Wanted: a part that lets a hinge bolt be tightened without crushing the sheet-metal channel it passes through. The channel is a cable arm on a demolition machine.

- Channel: 3 mm steel sides, inner faces 38 mm apart, with 10.5 mm holes.
- Outside it lie the 3 mm sides of a second channel, with the same holes.
- An M10 bolt with a lock nut clamps all four sides, with up to 20 kN.
- The joint is set once and seldom moved.
- The part is slipped in from the channel's open side before the bolt.
- Rain and concrete dust.
- 300 a year, two on each machine.

Without support the bolt would pull the channel's sides together, and its tension would be lost. A plain tube between them carries the clamp force instead.

Tube of 16 mm outside and 2.5 mm wall has an 11 mm bore, which passes the M10 bolt with room to find the holes. Its section is 106 mm², so 20 kN makes 190 MPa, well below the yield of S355. The tube's rim is wider than the 10.5 mm holes all round and can't pull into them.

The length equals the gap, 38 mm. That is the only size that matters, and a saw with a stop holds it. Nothing turns on the tube, so it needs no machined bore. Zinc plating keeps rust from locking the bolt inside.

CAD program (build123d, mm):

```python
"""Pivot sleeve."""

from build123d import *

CABLE_ARM_W = 44
CABLE_ARM_T = 3
SLEEVE_D, SLEEVE_WALL = 16, 2.5


def studs(circles, start, end, plane=Plane.XY, mode=Mode.ADD):
    """Round bosses (x, y, diameter) from start to end along the plane's normal."""
    with BuildSketch(plane.offset(start)) as sketch:
        for x, y, diameter in circles:
            with Locations((x, y)):
                Circle(diameter / 2)
    extrude(sketch.sketch, end - start, dir=plane.z_dir, mode=mode)


def holes(circles, start, end, plane=Plane.XY):
    studs(circles, start, end, plane, Mode.SUBTRACT)


outside = SLEEVE_D
bore = SLEEVE_D - 2 * SLEEVE_WALL
length = CABLE_ARM_W - 2 * CABLE_ARM_T
lead_in = 0

with BuildPart() as piece:
    studs([(0, 0, outside)], 0, length)
    holes([(0, 0, bore)], 0, length)
    if lead_in:
        chamfer(piece.edges().filter_by(GeomType.CIRCLE).group_by(SortBy.RADIUS)[0], lead_in)

result = piece.part
```
